Camera housings on an outdoor robot are tubes with a cap at each end, four joints in all, so 400 seals a year. Each joint must keep out jets of water from −20 to +40 °C, also after the cap has been off for service.

Origin: centre of the tube's round back. The tube's end face is bounded outside by a half circle of radius 55, straight flanks down to y = −32, slants to (±34, −63) and a flat belly, with corner radii of 20 and 7. Its wall is 6 mm at flanks and crown, and 3 elsewhere. Screw bosses of radius 5.5 merge into the wall at (±42, −39) and (±40, 26). At each screw the cap has a 7.5 mm foot that stands on the tube and holds the faces 0.8 apart.

The land is only 3 mm wide in places, too narrow for an O-ring groove, so a flat seal covers the whole end face. EPDM stays elastic in frost and stands sun and ozone.

The sheet is 1 mm thick. The cap's feet stop at 0.8, so rubber of just 1 mm is pressed by 20 %, whatever the screw torque. Common sheet can be 0.2 mm thinner, and would then not be pressed at all. The order must therefore ask for 1 ± 0.1 mm, which gives 11 to 27 %.

Outline and inner edge copy the tube's section, which uses all the land there is. The four holes are 7.8 mm, so the 7.5 mm feet pass through with 0.15 all round. Inside each boss 1.6 mm of rubber remains.

A laser cuts the thin strips cleanly from sheet, and 400 a year need no cutting die.

The model, in FreeCAD:

```python
"""Pod gasket: the flat seal between a camera housing's tube and its cap.

The origin lies 12 mm below the centre of the tube's round back, so each y here is 12 more than in the brief. z = 0 is the tube's end face.
"""

import math

import FreeCAD as App
import Part
from FreeCAD import Vector

RUBBER_T = 1
POD_R = 55
POD_AXIS_Y = 12
POD_BOTTOM = -51
POD_FLAT = 34
POD_KNEE = -20
POD_WALL, POD_SIDE_WALL, POD_PORT_R, POD_PORTS = 3, 6, 5.5, [(-42, -27), (42, -27), (40, 38), (-40, 38)]
CAP_BOSS_D = 7.5  # round each screw, the cap stands on the tube


def outline(arcs):
    """A face within arcs (centre, radius, start angle, end angle), joined by straight lines."""
    spans = []
    for centre, radius, start, end in arcs:
        spans.append([centre + Vector(math.cos(a), math.sin(a), 0) * radius for a in (start, (start + end) / 2, end)])
    edges = []
    for span, following in zip(spans, [*spans[1:], spans[0]]):
        edges.append(Part.Arc(*span).toShape())
        edges.append(Part.LineSegment(span[2], following[0]).toShape())
    return Part.Face(Part.Wire(edges))


def pod_outline(grow=0):
    """A round back over straight flanks and a chamfered belly."""
    lean = math.atan2(POD_R - POD_FLAT, POD_KNEE - POD_BOTTOM)
    belly_x = POD_FLAT - 7 * math.tan((math.pi / 2 - lean) / 2)
    belly_y = POD_BOTTOM + 7
    knee_x = POD_R - 20
    knee_y = POD_KNEE + 20 * math.tan(lean / 2)
    return outline([
        (Vector(belly_x, belly_y, 0), 7 + grow, -math.pi / 2, -lean),
        (Vector(knee_x, knee_y, 0), 20 + grow, -lean, 0),
        (Vector(0, POD_AXIS_Y, 0), POD_R + grow, 0, math.pi),
        (Vector(-knee_x, knee_y, 0), 20 + grow, math.pi, math.pi + lean),
        (Vector(-belly_x, belly_y, 0), 7 + grow, math.pi + lean, 3 * math.pi / 2),
    ])


def pod_room():
    """The inside, left free by thick flanks, a thick crown and four screw bosses."""
    half_width = POD_R - POD_SIDE_WALL
    top = POD_AXIS_Y + POD_R - POD_SIDE_WALL
    limits = Part.makePlane(2 * half_width, 3 * POD_R, Vector(-half_width, top - 3 * POD_R, 0))
    bosses = []
    for x, y in POD_PORTS:
        angle = math.atan2(y - POD_AXIS_Y, x)
        port = Vector(x, y, 0)
        far = port + Vector(math.cos(angle), math.sin(angle), 0) * 20
        bosses.append(outline([
            (port, POD_PORT_R, angle + math.pi / 2, angle + 3 * math.pi / 2),
            (far, POD_PORT_R, angle - math.pi / 2, angle + math.pi / 2),
        ]))
    room = pod_outline(-POD_WALL).common(limits).cut(bosses).Faces[0]
    return room.makeOffset2D(-3.2).makeOffset2D(3.2)


up = Vector(0, 0, RUBBER_T)
ports = [Part.makeCylinder((CAP_BOSS_D + 0.3) / 2, RUBBER_T, Vector(x, y, 0)) for x, y in POD_PORTS]
gasket = pod_outline().extrude(up).cut([pod_room().extrude(up), *ports])

result = gasket.removeSplitter()
Part.show(result)
```
